A charging plug sits on a stem that may tilt 3° each way in a rubber ring. This lid closes the ring's housing and, just past 3°, stops the stem. We need 120 a year.

Datum: the housing's front face, on the stem's axis, forward positive. The housing is 68 mm square, with 4.5 mm holes at (±27, ±26) for M4 screws that run through it into the head. The rubber ring is 62 mm outside and 54 mm inside, flush with that face. The stem tilts about a point 8 mm behind it. Its neck is 32 mm across; a flange 46 mm across begins 6 mm in front and tilts with it.

The head's front plate is drawn against the lid by M3 screws at (±36, 0), on 10 mm posts that can be made to any length.

With 30 kg on the plug the neck presses on the lid with 1.1 kN, sideways. The place is sealed.

The lid does three jobs with one flat piece, so I laser-cut it from 4 mm 5052 sheet and tap it. No bend is needed.

The thickness comes from the flange. At 3.5° its rim dips 23 × sin 3.5° = 1.4 mm, and 4 mm of lid leaves 2 mm.

The centre hole is the stop. At the lid's outer face, 12 mm from the tilting point, the neck moves 12 × tan 3° = 0.63 mm. A 33.4 mm hole gives 0.7 mm all round, so the stem is free to 3° and meets metal soon after. That holds only with the lid centred: lid and housing can each slip 0.25 mm on the M4 screws, so 0.5 mm apart, which leaves 0.2 mm on one side and stops the stem there at about 1°. So lay four lengths of 0.7 mm nylon line along the neck when the stem goes in, with their ends led out under the flange, and pull them out once the M4 screws are tight. The hole is also much smaller than the rubber ring's 54 mm inside, so the lid covers the ring's whole front.

Four 4.5 mm holes pass the housing's screws. The outline follows the 68 mm square but widens to ±42 mm at mid-height, where two M3 threads take the front plate and the posts find a full seat. The corners are rounded by 12 mm.

The part in CadQuery (millimetres):

```python
"""Mount lid."""

import math
import cadquery as cq

CLEAR = {2.5: 2.9, 3: 3.4, 4: 4.5, 5: 5.5, 6: 6.6, 8: 9}
MOUNT_W = 68
MOUNT_SCREWS_AT = (27, 26)
LID_T = 4
FACE_SCREW_X = 36
LID_HOLE_D = 33.4
SIDES = (-1, 1)


def both(*points):
    """Each (x, y) and its mirror images in both axes."""
    return sorted({(i * x + 0, j * y + 0) for x, y in points for i in SIDES for j in SIDES})


MOUNT_CORNERS = both(MOUNT_SCREWS_AT)

half = MOUNT_W / 2
outline = sorted(both((half, half), (FACE_SCREW_X + 6, 8)), key=lambda p: math.atan2(p[1], p[0]))

result = (
    cq.Workplane("XY")
    .polyline(outline)
    .close()
    .extrude(LID_T)
    .edges("|Z")
    .edges("<Y or >Y")
    .fillet(12)
    .faces(">Z")
    .workplane(origin=(0, 0, LID_T))
    .hole(LID_HOLE_D)
    .faces(">Z")
    .workplane(origin=(0, 0, LID_T))
    .pushPoints(MOUNT_CORNERS)
    .hole(CLEAR[4])
    .faces(">Z")
    .workplane(origin=(0, 0, LID_T))
    .pushPoints(both((FACE_SCREW_X, 0)))
    .hole(3)
)
```
